Design the upper half of a 440 mm track on which a recliner drive's slider runs; 100,000 are needed a year, for dry rooms. Taking the lead screw's axis as datum, the slider's passage is 31.4 mm wide and reaches y 20.7, its webs pass out sideways with their tops at y 3.8, and inside it has a nut sleeve of 9.4 mm radius and a cam from x −6.9 to −3.9 up to y 16.6; a switch carrier needs support under y 11.6 near the side wall, a guide for its 1.4 mm edge from x 8.5 up to y 19.1, and a roof just above its switches at y 18.1. End fittings are held by 4.2 mm tapping screws at (11.3, 8.6) and (−10.2, 16), and the track bears 10 kg at mid-span between supports 513 mm apart, plus 1.8 N m of twist from the nut.

The section is the same from end to end, so it is extruded in 6063, sawn to 440 mm and anodised. It is 31 mm wide and runs from y 4 to 20.5, which gives the slider 0.2 mm play.

The load bends it by 98 N × 513 mm / 4 = 12.6 N m. The two 1.6 mm side walls alone would see 87 MPa; roof and lips lower that. The lips at the bottom edges face the slider's webs and keep it from lifting.

The end screws cut their thread in 3.4 mm ports along the section. Each port opens through a 1.7 mm slit, so the profile has no closed hollow and a simple die makes it. A ledge at y 11.5 carries the switch carrier, a 1.7 mm groove in the roof guides its edge, and the roof at y 18.3 keeps the switches down. Three shallow grooves run along the top.

The model, in CadQuery:

```python
"""Rail."""

import cadquery as cq

FREE_TRACK = 420
TRACK_W, TRACK_R, TRACK_WALL = 31, 3, 1.6
RAIL_TOP, RAIL_BOTTOM = 20.5, 4
GROOVE_W, GROOVE_DEPTH, GROOVE_PITCH = 3.2, 1, 5.6
ROOF, ROOF_W = 18.3, 16.7  # underside of the grooved back
PORT_D, PORT_RING, CHANNEL_RING, PORT_SLIT = 3.4, 5.8, 6, 1.7  # ports for ST4.2 screws
SIDE_PORT = (11.3, 8.6)
CORNER_PORT = (-10.2, 16)
LIP_X, LEDGE, KEEPER_W, KEEPER_TOP = 9.7, 11.5, 1.7, 19.3  # inside of the rail
COLLAR_DEPTH = 14
CAP_DEPTH = 6
TRACK_X = -FREE_TRACK - CAP_DEPTH
TRACK_L = COLLAR_DEPTH - TRACK_X


def span(section, x0, x1, y0, y1, mode="a"):
    """A rectangle of the sketch, by its edges."""
    section.push([((x0 + x1) / 2, (y0 + y1) / 2)])
    section.rect(abs(x1 - x0), abs(y1 - y0), mode=mode).reset().clean()


def screw_port(section, at, opens):
    """Cuts a port into the sketch, with its slit towards that angle."""
    length = CHANNEL_RING / 2 + 0.8
    port = cq.Location((at[0], at[1], 0), (0, 0, 1), opens)
    section.push([port]).circle(PORT_D / 2, mode="s").reset()
    section.push([port * cq.Location((length / 2, 0, 0))]).rect(length, PORT_SLIT, mode="s").reset()


def rail_section():
    half, inner, under = TRACK_W / 2, TRACK_W / 2 - TRACK_WALL, RAIL_TOP - TRACK_WALL
    port_x, port_y = SIDE_PORT
    section = cq.Sketch()
    span(section, -half, half, RAIL_BOTTOM, RAIL_TOP)
    section.vertices(">Y").fillet(TRACK_R).reset()
    cavity = cq.Sketch().rect(2 * inner, 2 * under).vertices().fillet(TRACK_R - TRACK_WALL).reset()
    section.face(cavity, mode="s")
    span(section, -ROOF_W / 2, ROOF_W / 2, ROOF, under)
    section.push([(i * GROOVE_PITCH, RAIL_TOP) for i in (-1, 0, 1)])
    section.rect(GROOVE_W, 2 * GROOVE_DEPTH, mode="s").reset()
    # lips that bear on the slider's webs, and the three ports
    for side in (1, -1):
        span(section, side * LIP_X, side * inner, RAIL_BOTTOM, port_y)
        span(section, side * port_x, side * inner, port_y, LEDGE)
    span(section, -inner, CORNER_PORT[0], CORNER_PORT[1] - PORT_RING / 2, under)
    span(section, CORNER_PORT[0], 0, ROOF, under)
    section.push([SIDE_PORT, (-port_x, port_y), CORNER_PORT]).circle(PORT_RING / 2).reset().clean()
    span(section, ROOF_W / 2, ROOF_W / 2 + KEEPER_W, ROOF, KEEPER_TOP, "s")  # keeps the switch carrier's edge
    screw_port(section, SIDE_PORT, 215)
    screw_port(section, (-port_x, port_y), 0)
    screw_port(section, CORNER_PORT, 0)
    return section.clean()


def is_rounded(edge):
    """The long edges of the grooves and of the rail's underside."""
    at = edge.Center()
    return at.y > RAIL_TOP - GROOVE_DEPTH - 0.1 and abs(at.x) < ROOF_W / 2 or at.y < RAIL_BOTTOM + 0.1


result = (
    cq.Workplane("XY")
    .placeSketch(rail_section())
    .extrude(TRACK_L)
    .edges("|Z")
    .filter(is_rounded)
    .fillet(0.4)
)
```
